We need the lower half of an open, see-through cage for a 27 g flying toy ball, 500,000 a year. Measure from the seam plane, on the ball's axis.

- Upper half: band 47.5 mm in outer radius. Its rebate has a 46.95 mm radius and is 1.3 mm deep, crossed by seven keys 2.1 mm wide. Behind each key, at 44.55 mm radius, is a pilot for a 1.2 x 5 mm screw with a 2.3 mm head, driven from your side; 4 mm must enter the pilot.
- A 1.5 mm axle turns in your pole and ends 44.85 mm from the seam.
- The spinning core rests on you at 40.3 mm, inside a recess 4.9 mm across and 1.9 mm deep.
- The core sweeps a 39.6 mm radius near the seam.

Stay within 52 mm of the centre. The ball falls 1.5 m onto hard floors, which puts about 90 N on the rest. Indoor use; the outside is painted metallic.

The cage has to be light, open and able to bend on a hard floor, so it is moulded in PP and drawn along the axis. Zigzag meridians, 1.2 mm wide and 1.4 mm deep, are tied by level rungs staggered from column to column.

The lip is about 0.5 mm thick and 1.2 mm high. It enters the rebate, and its seven gaps, 2.2 mm wide with sloped flanks, drop over the keys and line up the screws. Each screw sits in a deep counterbore on a 1 mm floor, which leaves 4 mm of thread for the pilot. The posts are thickest where the tool parts and run out in the ball's surface.

A stem carries the core at 40.3 mm. It is about 4.1 mm across at its end, which clears the recess, and has a 1.7 mm bore for the axle. A floor with a 1 mm hole keeps the axle in. Webs under the three spokes stiffen the pole against the 90 N.

CAD program (CadQuery, mm):

```python
"""Lower cage, drawn upside down: the seam is z = 0 and the pole is up."""

import cadquery as cq
from math import asin, atan2, cos, degrees, hypot, radians, sin, sqrt, tan

DRAFT, FINE_DRAFT = 1, 0.6
SLOPE, FINE_SLOPE = tan(radians(DRAFT)), tan(radians(FINE_DRAFT))
LEAD_IN = 0.3
SEAM_Z = 46.5
COLLAR_Z = 4.3
SCREW_HOLE_D = 1.5
COUNTERBORE_D = 2.5
SOCKET_D, SCREW_FLOOR = 4, 1
AXLE_D = 1.5
AXLE_RUN_D = AXLE_D + 0.2
BALL_R, RIB_DEPTH, RIB_WIDTH = 47.2, 1.4, 1.2
BAND_R, BAND_TOP_R, BAND_HIGH = 47.5, 47.3, 4.4
BAND_BORE_R, BAND_TOP_BORE_R = 46.37, 46.25
LIP_R = 46.9
LIP_HIGH = 1.2
SECTORS = 7  # each has a wide and a narrow column of cells
MERIDIAN_ANGLE = 13.6
KNOTS = [(12.5, 0.1), (17, -0.3), (24.5, 0.45), (30, -0.65), (36.5, 0.6), (42.5, -0.8),
         (48.5, 0.75), (55, -0.85), (60, 0.7), (65.5, -0.9), (71.5, 0.75)]
WIDE_KNOTS = KNOTS[1::2]
RUNG_R, RUNG_THICK, LOW_RUNG_HIGH, RUNG_HIGH, LOW_RUNGS_TO = 46.5, 1, 1.5, 1.2, 35
RING_R, RING_BORE_R, RING_Z, CROWN_THICK, CROWN_ROUND = 12.6, 11.4, 45.6, 1.25, 0.5
HUB_R, HUB_HOLE_D, SPOKES, SPOKE_WIDTH, SPOKE_ANGLE = 4.3, 1, 3, 2.3, -22
SPOKE_WEB_WIDE = 1.5
SPOKE_WEB_DEEP = 1.4
HUB_FLOOR = 0.8
LOWER_STEM_D = 4.2
POST_R, POST_ANGLE, POST_HIGH = 44.55, 14.8, 11
POST_WEB, KEY_PLAY = 2, 0.1
MOUTH_WIDE, MOUTH_Z = 1.9, 8  # a blunt end for the feather edge of each counterbore
COLLAR_RECESS = 1.9


def polar(radius, angle):
    return radius * cos(radians(angle)), radius * sin(radians(angle))


def around(count, *bodies, start=0):
    """A circular pattern of solids about z."""
    shapes = [body.val().rotate((0, 0, 0), (0, 0, 1), start + k * 360 / count) for k in range(count) for body in bodies]
    return cq.Workplane(obj=cq.Compound.makeCompound(shapes))


def drafted(d, z0, z1, slope=SLOPE):
    """A round post or core pin, d across at z0, that narrows by the draft toward z1."""
    way = 1 if z1 > z0 else -1
    high = abs(z1 - z0)
    return cq.Workplane(obj=cq.Solid.makeCone(d / 2, d / 2 - high * slope, high, cq.Vector(0, 0, z0), cq.Vector(0, 0, way)))


def turned(*corners):
    """A body of revolution about z. A corner is (r, z)."""
    return cq.Workplane("XZ").polyline(corners).close().revolve(360, (0, 0, 0), (0, 1, 0))


def bore(d, z0, z1, land=2.7):
    """A bore from its mouth at z0 up to z1, with a lead-in. The last stretch is straight, the rest has draft."""
    r = d / 2 + (z1 - z0 - land - LEAD_IN) * SLOPE
    return turned((0, z0), (r + 0.6 * LEAD_IN, z0), (r, z0 + LEAD_IN), (d / 2, z1 - land), (d / 2, z1), (0, z1))


def knot_r(latitude):
    return (BALL_R - 0.1) * cos(radians(latitude))


def meridian_line():
    """The plan of a meridian that runs along +x: (x, sway) from the band to the pole ring."""
    return [(BAND_R + 1, 0), *[(knot_r(latitude), sway) for latitude, sway in KNOTS], (RING_BORE_R + 0.5, 0.1)]


def flank(hand, side):
    """The plan of one flank of a meridian, at z = 0 and, drawn in by the draft, at z = BALL_R."""
    low = [(x, hand * sway + side * (RIB_WIDTH / 2 + sqrt(max(BALL_R**2 - x**2, 0)) * FINE_SLOPE))
           for x, sway in meridian_line()]
    leans = [atan2(y0 - y1, x0 - x1) for (x0, y0), (x1, y1) in zip(low, low[1:])]
    inset = side * BALL_R * FINE_SLOPE
    high = [(low[0][0], low[0][1] - inset / cos(leans[0]))]
    for (x, y), a, b in zip(low[1:-1], leans, leans[1:]):
        miter = inset / cos((a - b) / 2)
        high.append((x + miter * sin((a + b) / 2), y - miter * cos((a + b) / 2)))
    high.append((low[-1][0], low[-1][1] - inset / cos(leans[-1])))
    return low, high


def meridian(hand):
    """A zigzag rib, drafted toward the pole."""
    inner_r, foot = BALL_R - RIB_DEPTH, LIP_HIGH + 1
    (right_low, right_high), (left_low, left_high) = flank(hand, -1), flank(hand, 1)
    base = [(x, y, 0) for x, y in right_low + left_low[::-1]]
    top = [(x, y, BALL_R) for x, y in right_high + left_high[::-1]]
    walls = [[base[i - 1], base[i], top[i], top[i - 1]] for i in range(len(base))]
    faces = [cq.Face.makeFromWires(cq.Wire.makePolygon(corners, close=True)) for corners in (base, top, *walls)]
    rib = cq.Workplane(obj=cq.Solid.makeSolid(cq.Shell.makeShell(faces)))

    start = (sqrt(inner_r**2 - foot**2), foot)
    step_z = LIP_HIGH + 1.5
    skin = (
        cq.Workplane("XZ")
        .moveTo(*start)
        .lineTo(LIP_R - 0.2, foot)
        .lineTo(LIP_R - 0.2, step_z)
        .lineTo(sqrt(BALL_R**2 - step_z**2), step_z)
        .threePointArc(polar(BALL_R, 45), (RING_BORE_R, sqrt(BALL_R**2 - RING_BORE_R**2)))
        .lineTo(RING_BORE_R, sqrt(inner_r**2 - RING_BORE_R**2))
        .threePointArc(polar(inner_r, 45), start)
        .close()
        .revolve(2 * MERIDIAN_ANGLE, (0, 0, 0), (0, 1, 0))
        .rotate((0, 0, 0), (0, 0, 1), -MERIDIAN_ANGLE)
    )
    return rib.intersect(skin).rotate((0, 0, 0), (0, 0, 1), hand * MERIDIAN_ANGLE)


def rung(latitude, sway, wide):
    """A level rib across one column, from knot to knot."""
    knot = MERIDIAN_ANGLE + degrees(sway / knot_r(latitude))
    half = (knot if wide else 180 / SECTORS - knot) + degrees(0.2 / knot_r(latitude))
    return (
        cq.Workplane("XZ")
        .pushPoints([polar(RUNG_R, latitude)])
        .slot2D(LOW_RUNG_HIGH if latitude < LOW_RUNGS_TO else RUNG_HIGH, RUNG_THICK, 90)
        .revolve(2 * half, (0, 0, 0), (0, 1, 0))
        .rotate((0, 0, 0), (0, 0, 1), (0 if wide else 180 / SECTORS) - half)
    )


def spoke_web(end):
    """Stiffens a spoke against the core's push when the ball lands. It runs out at the radius end."""
    under = SEAM_Z - CROWN_THICK
    top, deep = under + 0.3, 2 * SPOKE_WEB_DEEP
    half = SPOKE_WEB_WIDE / 2
    low_half = half - deep * tan(radians(3))
    run_out = under - 0.3 * (end - HUB_R) / (RING_BORE_R - HUB_R)
    return (
        cq.Workplane("YZ")
        .polyline([(-half, top), (-low_half, top - deep), (low_half, top - deep), (half, top)])
        .close()
        .extrude(RING_R)
        .intersect(turned((AXLE_D, top), (AXLE_D, under - SPOKE_WEB_DEEP), (HUB_R, under - SPOKE_WEB_DEEP),
                          (end, run_out), (end, top)))
    )


def crown():
    """The pole ring with its spokes and hub."""
    run, fall = RING_R - (HUB_R - 1), SEAM_Z - RING_Z
    chord = hypot(run, fall)
    sagitta = BALL_R - sqrt(BALL_R**2 - chord**2 / 4)
    mid_r = HUB_R - 1 + run / 2 + sagitta * fall / chord
    mid_z = SEAM_Z - fall / 2 + sagitta * run / chord
    pole = (
        cq.Workplane("XZ")
        .moveTo(0, SEAM_Z)
        .lineTo(HUB_R - 1, SEAM_Z)
        .threePointArc((mid_r, mid_z), (RING_R, RING_Z))
        .lineTo(RING_R, RING_Z - CROWN_THICK)
        .threePointArc((mid_r, mid_z - CROWN_THICK), (HUB_R - 1, SEAM_Z - CROWN_THICK))
        .lineTo(0, SEAM_Z - CROWN_THICK)
        .close()
        .revolve(360, (0, 0, 0), (0, 1, 0))
    )

    # A window runs from one spoke to the next
    pitch = 360 / SPOKES
    at_hub = degrees(asin(SPOKE_WIDTH / 2 / HUB_R))
    at_ring = degrees(asin(SPOKE_WIDTH / 2 / RING_BORE_R))
    window = (
        cq.Workplane("XY", origin=(0, 0, SEAM_Z - 4))
        .moveTo(*polar(HUB_R, at_hub))
        .lineTo(*polar(RING_BORE_R, at_ring))
        .threePointArc(polar(RING_BORE_R, pitch / 2), polar(RING_BORE_R, pitch - at_ring))
        .lineTo(*polar(HUB_R, pitch - at_hub))
        .threePointArc(polar(HUB_R, pitch / 2), polar(HUB_R, at_hub))
        .close()
        .extrude(5)
        .edges("|Z")
        .fillet(0.8)
    )

    def on_window(edge):
        ends = [hypot(point.x, point.y) for point in (edge.startPoint(), edge.endPoint())]
        return edge.Center().z > SEAM_Z - 1 and HUB_R - 0.01 < min(ends) and max(ends) < RING_BORE_R + 0.01

    return pole.cut(around(SPOKES, window, start=SPOKE_ANGLE)).edges("not |Z").filter(on_window).fillet(CROWN_ROUND)


def lattice():
    """Band, rungs and pole."""
    outermost = cq.selectors.RadiusNthSelector(-1)
    band = (
        turned((BAND_BORE_R, 0), (BAND_R, 0), (BAND_TOP_R, BAND_HIGH), (BAND_TOP_BORE_R, BAND_HIGH))
        .faces("<Z").edges(outermost).fillet(0.15)
        .faces(">Z").edges(outermost).fillet(0.5)
    )
    return band.union(crown()).union(around(SECTORS, *[rung(*knot, wide=knot in WIDE_KNOTS) for knot in KNOTS]))


def pivot_bore(end):
    """The axle's bore in a stem whose thrust face is at z = end. A floor with a small hole keeps the axle in."""
    r, floor = HUB_HOLE_D / 2, SEAM_Z - HUB_FLOOR
    hole = turned((0, floor), (r, floor), (r, SEAM_Z - LEAD_IN), (r + LEAD_IN, SEAM_Z), (0, SEAM_Z))
    return bore(AXLE_RUN_D, end, floor).union(hole)


def screw_post():
    """A post of the lower half. It is thickest where the tool parts, and runs out in the ball's surface."""
    ball = cq.Workplane("XY").sphere(BALL_R + 0.05).rotate((0, 0, 0), (0, 0, 1), 180)
    return (
        drafted(SOCKET_D + 0.3, POST_HIGH, 0)
        .union(drafted(SOCKET_D + 0.3, POST_HIGH, BALL_R / 2))
        .translate((POST_R, 0, 0))
        .intersect(ball)
    )


def screw_hole():
    """The screw's hole and its counterbore."""
    counterbore_d = COUNTERBORE_D + 2 * FINE_SLOPE * (BALL_R / 2 - SCREW_FLOOR)
    return (
        drafted(counterbore_d, BALL_R / 2, SCREW_FLOOR, FINE_SLOPE)
        .union(cq.Workplane("XY").circle(SCREW_HOLE_D / 2).extrude(SCREW_FLOOR))
        .translate((POST_R, 0, 0))
    )


def post_mouth():
    """The notch that ends a counterbore's outer wall while it is still thick enough to fill."""
    half = MOUTH_WIDE / 2
    wide = half + POST_HIGH * SLOPE
    return (
        cq.Workplane("YZ", origin=(POST_R, 0, 0))
        .polyline([(-half, MOUTH_Z), (half, MOUTH_Z), (wide, MOUTH_Z + POST_HIGH), (-wide, MOUTH_Z + POST_HIGH)])
        .close()
        .extrude(SOCKET_D)
        .edges("|X")
        .edges("<Z")
        .fillet(half - 0.1)
    )


def lip_gap():
    """Takes a key of the upper half. Its flanks lead the key in."""
    half = POST_WEB / 2 + KEY_PLAY
    return (
        cq.Workplane("YZ", origin=(POST_R, 0, 0))
        .polyline([(half, 0), (-half, 0), (-half - LEAD_IN, -2 * LIP_HIGH / 3), (-half - 3 * LEAD_IN, -LIP_HIGH),
                   (half + 3 * LEAD_IN, -LIP_HIGH), (half + LEAD_IN, -2 * LIP_HIGH / 3)])
        .close()
        .extrude(SOCKET_D)
    )


stem_end = SEAM_Z - COLLAR_Z - COLLAR_RECESS
cage = (
    lattice()
    .union(around(SECTORS, meridian(1), meridian(-1)))
    .union(around(SECTORS, screw_post(), start=POST_ANGLE))
    .cut(around(SECTORS, screw_hole(), start=POST_ANGLE))
    .cut(around(SECTORS, post_mouth(), start=POST_ANGLE))
)

# Lip
cage = cage.union(
    turned((BAND_BORE_R, 0), (BAND_BORE_R + 0.06, -LIP_HIGH), (LIP_R - 0.17, -LIP_HIGH),
           (LIP_R - 0.04, LEAD_IN - LIP_HIGH), (LIP_R, 0))
).cut(around(SECTORS, lip_gap(), start=POST_ANGLE))

# Stem
cage = (
    cage.union(drafted(LOWER_STEM_D, SEAM_Z - 0.5, stem_end, FINE_SLOPE))
    .union(around(SPOKES, spoke_web(RING_BORE_R - 0.3), start=SPOKE_ANGLE))
    .cut(pivot_bore(stem_end))
)

result = cage
```
